A steel torsion bar crosses the rover's frame and resists roll of one axle. It needs a bearing, and the frame's side plates need something to hold them apart at that point. From the rover's centre plane, the plates' inner faces are at x ±32; they are 3 mm thick and have 11.2 mm holes for this part. Levers on the bar start at x ±45. The bar's round journals are 7.94 mm in diameter and run from |x| 40.5 out to the levers; between them it is thinner. The bar is pushed in from one side. Each lever loads its journal with up to 150 N, while the bar rocks slowly through some tens of degrees. Nobody will oil it, and there is dust. Quantity: six a year.

One turned piece can be both spacer and bearing. I use acetal, which runs dry against steel.

The middle is 12.7 mm in diameter, a stock rod size, and 64 mm long. Its shoulders set the distance between the plates. Spigots of 11 mm pass through the plates' holes and reach x ±44.8, which leaves 0.2 mm to each lever. This puts the support right beside the levers, so the bar is hardly bent, and the levers keep it from sliding sideways.

The bar touches only over the last 4.3 mm at each end. 150 N over 7.94 x 4.3 mm is 4.4 MPa, acceptable for slow rocking.

The bore is 8.1 mm right through, 0.16 mm over the journals, so the bar can be pushed in from either side. At 89.6 mm it is long for one drill, so it is drilled from both ends.

The model, in OpenSCAD:

```openscad
// Roll tube.
// It lies between the side plates, and carries the bar's journals next to the levers.
// Its z is the rover's x, from the centre plane.

$fn = 96;

INCH = 25.4;
FRAME_IN = 32;
LEVER_X = 45;
ROLL_TUBE_D = INCH / 2;
ROLL_TUBE_SPIGOT = 11;
ROLL_TUBE_BORE = 8.1;
ROLL_TUBE_EDGE = 0.5;
ROLL_TUBE_END = LEVER_X - 0.2;

// The (radius, z) outline of the upper half, with its end chamfered.
ROLL_TUBE_HALF = [
    [ROLL_TUBE_D / 2, FRAME_IN],
    [ROLL_TUBE_SPIGOT / 2, FRAME_IN],
    [ROLL_TUBE_SPIGOT / 2, ROLL_TUBE_END - ROLL_TUBE_EDGE],
    [ROLL_TUBE_SPIGOT / 2 - ROLL_TUBE_EDGE, ROLL_TUBE_END],
    [ROLL_TUBE_BORE / 2, ROLL_TUBE_END],
];

module roll_tube() {
    rotate_extrude()
        polygon([
            for (p = ROLL_TUBE_HALF) p,
            for (i = [len(ROLL_TUBE_HALF) - 1 : -1 : 0])
                [ROLL_TUBE_HALF[i][0], -ROLL_TUBE_HALF[i][1]],
        ]);
}

roll_tube();
```
